In a drone's spray pump, a ring of magnets outside drives a magnet on the impeller inside, and this part is the still wall that keeps pesticide in between them; 60,000 are needed a year. From the pump housing's flat joint face, on the shaft's axis, the inner magnet is 22 mm across and sits 3 to 18 mm up, the outer ring has a 28.6 mm bore from 4 to 28 mm up, and a fixed 4 mm spindle ends 25 mm up, with a thrust washer 8 mm across whose top is at 20 mm. The housing has a 46 mm chamber, a step round its mouth for an O-ring, 53 mm across and 1.6 mm deep, and four 2.9 mm tapping screws on a 66 mm circle that also hold the motor's 76 mm flange; the impeller turns at 9,000 rpm, and pressure could reach 0.35 MPa.

Magnets sweep past a wall that stands still, so a metal cup would heat up from eddy currents. PPS-GF40 doesn't conduct, resists the chemicals and is stiff when thin.

There are 3.3 mm between the magnets. I give the wall about 1.75 mm and leave at least 0.6 mm on each side. At 0.35 MPa the wall sees about 3 MPa and the 2 mm end about 9 MPa.

A boss inside the end has a socket 5.5 mm deep for the spindle. Its rim stands at 20 mm and backs the thrust washer, so one feature carries both side load and thrust. A ring 2.5 mm deep fits into the housing's chamber with less than 0.2 mm to spare all round and centres the cup, which keeps the magnet gaps even.

The flange is 3 mm thick and 76 mm across. It closes the O-ring's step, and the motor's screws pass through it, so cup and motor need only one set.

The part in build123d (millimetres):

```python
"""Pump cup. The pump housing's joint face lies at z = 27 (VOLUTE_TOP), and the closed end points up."""

from functools import cache
from math import copysign, cos, radians, sin, tan
from build123d import *

CUT = Mode.SUBTRACT
DRAFT = 1


def lean(height, angle=DRAFT):
    return height * tan(radians(angle))


def polar(radius, angle):
    return radius * cos(radians(angle)), radius * sin(radians(angle))


def ring_of(radius, count, start=0):
    return [polar(radius, start + k * 360 / count) for k in range(count)]


def outline(points, radius=0):
    area = sum(a[0] * b[1] - a[1] * b[0] for a, b in zip(points, [*points[1:], points[0]]))
    with BuildSketch(mode=Mode.PRIVATE) as sketch:
        Polygon(*(points if area > 0 else points[::-1]), align=None)
        if radius:
            fillet(sketch.vertices(), radius)
    return sketch.sketch


def panel(x0, x1, y0, y1, radius=0):
    return outline([(x0, y0), (x1, y0), (x1, y1), (x0, y1)], radius)


def pad(sketch, z0, z1, draft=DRAFT, on=Plane.XY, mode=Mode.ADD, edge=0):
    """Extrudes a sketch from z0 to z1 above a plane; it narrows by the draft on its way, and ends in an edge of that radius."""
    solid = extrude(sketch, abs(z1 - z0), taper=draft, mode=Mode.PRIVATE)
    if edge:
        solid = solid.fillet(edge, solid.faces().sort_by(Axis.Z)[-1].edges())
    add(on.location * Pos(0, 0, z0) * (solid if z1 > z0 else solid.mirror(Plane.XY)), mode=mode)


def block(x0, x1, y0, y1, z0, z1, radius=0, on=Plane.XY, mode=Mode.ADD):
    pad(panel(x0, x1, y0, y1, radius), min(z0, z1), max(z0, z1), 0, on, mode)


def pegs(spots, d, z0, z1, draft=DRAFT, on=Plane.XY, mode=Mode.ADD, edge=0):
    """Round bosses or cored holes, d across at z0, with an edge of that radius at z1."""
    high, solids = abs(z1 - z0), []
    for x, y in spots:
        foot = Plane((x, y, z0), x_dir=(1, 0, 0), z_dir=(0, 0, z1 - z0))
        peg = Solid.make_cone(d / 2, d / 2 - lean(high, draft), high, foot) if draft else Solid.make_cylinder(d / 2, high, foot)
        solids.append(on.location * (peg.fillet(edge, peg.edges().sort_by(Axis(foot.origin, foot.z_dir))[-1:]) if edge else peg))
    add(solids, mode=mode)


def spin(profile, radius=0, on=Plane.XY, mode=Mode.ADD):
    """Revolves a profile of (radius, z) about a plane's z axis."""
    add(on.location * revolve(Plane.XZ * outline(profile, radius), Axis.Z, mode=Mode.PRIVATE), mode=mode)


def gate_land(x, width, z0, z1):
    """A flat on a rim at which the gate is cut off."""
    block(x, x - copysign(1.5, x), -width / 2, width / 2, z0, z1)


CHAMBER_R = 23
VOLUTE_TOP = 27
PUMP_SCREWS = ring_of(33, 4, 45)
CUP_TOP = 54
CUP_FLANGE = 3


@cache
def make_pump_cup():
    z = VOLUTE_TOP
    with BuildPart() as cup:
        spin([(0, CUP_TOP - 1.5), (2.05, CUP_TOP - 1.5), (2.05, CUP_TOP - 7), (4.4, CUP_TOP - 7), (4.6, CUP_TOP - 2), (11.6, CUP_TOP - 2), (12, z), (20.5, z), (20.6, z - 2.5), (CHAMBER_R - 0.2, z - 2.5), (CHAMBER_R - 0.1, z),
              (38.2, z), (38, z + CUP_FLANGE), (13.7, z + CUP_FLANGE), (13.3, CUP_TOP), (0, CUP_TOP)])
        pegs(PUMP_SCREWS, 3.2, z, z + CUP_FLANGE, 0, mode=CUT)
        gate_land(38.3, 2.8, z, z + 1.6)
    return cup.part


result = make_pump_cup()
```
